Design the hold-down for a battery pack in a mobile robot. The pack weighs 3.7 kg, measures 176 by 158 mm and 84 mm high, has 2 mm chamfers round its top, and stands flat on a steel plate. The plate has two M4 threads on the pack's centre line, 92 mm to either side of its middle, beyond the 158 mm dimension. The pack must not shift in any direction when the robot runs over sills; allow jolts of 3 g, or 110 N. It is lifted out from above for service. Each robot has two packs, so 400 hold-downs are needed a year.

Two threads have to stop movement in every direction, so one strap must grip the pack on all four sides. I make it a cross: a hat-shaped strap 40 mm wide over the 158 mm dimension, and a tab folded down 20 mm on each of the other two sides. Inside it measures 159 by 176.6 mm, a little room for the pack's tolerance, and it is 85 mm high, which leaves 1 mm over the pack for two rubber pads.

It is laser-cut from 1.52 mm DC01 steel, folded six times and zinc-plated. The small bend radius lies within the pack's chamfer. Each foot takes at most 100 N from the pads and 55 N from a jolt of 110 N upward, 11 mm from screw to leg: 155 × 11 / 15.4 mm³ = 111 MPa, below the 140 MPa at which soft DC01 yields. The feet have 4.5 mm holes, and both screws are reached from above.

The pads keep the pack from shifting. Under a bare strap 84 mm high nothing would press on the pack, so it could slide 1 mm along its 158 mm dimension and 0.6 mm along the other, and a pack slightly under 84 mm high would also rattle up and down. The pads are of self-adhesive sponge rubber and sit under the strap's top, one beside each leg, 40 by 25 mm and 2 mm thick, and the screws squeeze them to 1 mm. In a grade that gives 0.1 MPa at half its thickness they press with 200 N, and at a friction of 0.3 above and below the pack that holds 2 × 0.3 × 200 = 120 N sideways.

The model, in CadQuery, of the strap without its bought pads:

```python
"""Battery strap."""

import cadquery as cq

LINER_T = 1.52
CLEAR = {3: 3.4, 4: 4.5, 5: 5.5, 6: 6.6, 8: 9, 12: 13}
BATTERY_SIZE = (176, 158, 84)
STRAP_Y = 92
PAD_T = 1  # sponge rubber pads under the top, 2 thick until the screws squeeze them

half = BATTERY_SIZE[1] / 2 + 0.5
across = BATTERY_SIZE[0] / 2 + 0.3
height = BATTERY_SIZE[2] + PAD_T
screw = STRAP_Y

hat = (
    cq.Workplane("YZ")
    .moveTo(0, height)
    .lineTo(half - LINER_T, height)
    .tangentArcPoint((half, height - LINER_T), relative=False)
    .lineTo(half, 2 * LINER_T)
    .tangentArcPoint((half + 2 * LINER_T, 0), relative=False)
    .lineTo(screw + 8, 0)
    .lineTo(screw + 8, LINER_T)
    .lineTo(half + 2 * LINER_T, LINER_T)
    .tangentArcPoint((half + LINER_T, 2 * LINER_T), relative=False)
    .lineTo(half + LINER_T, height - LINER_T)
    .tangentArcPoint((half - LINER_T, height + LINER_T), relative=False)
    .lineTo(0, height + LINER_T)
    .close()
    .extrude(20, both=True)
    .mirror("XZ", union=True)
)

tabs = (
    cq.Workplane("XZ")
    .moveTo(0, height)
    .lineTo(across - LINER_T, height)
    .tangentArcPoint((across, height - LINER_T), relative=False)
    .lineTo(across, height - 20)
    .lineTo(across + LINER_T, height - 20)
    .lineTo(across + LINER_T, height - LINER_T)
    .tangentArcPoint((across - LINER_T, height + LINER_T), relative=False)
    .lineTo(0, height + LINER_T)
    .close()
    .extrude(20, both=True)
    .mirror("YZ", union=True)
)

holes = (
    cq.Workplane("XY")
    .pushPoints([(0, -screw), (0, screw)])
    .circle(CLEAR[4] / 2)
    .extrude(LINER_T)
)

result = hat.union(tabs).cut(holes)
```
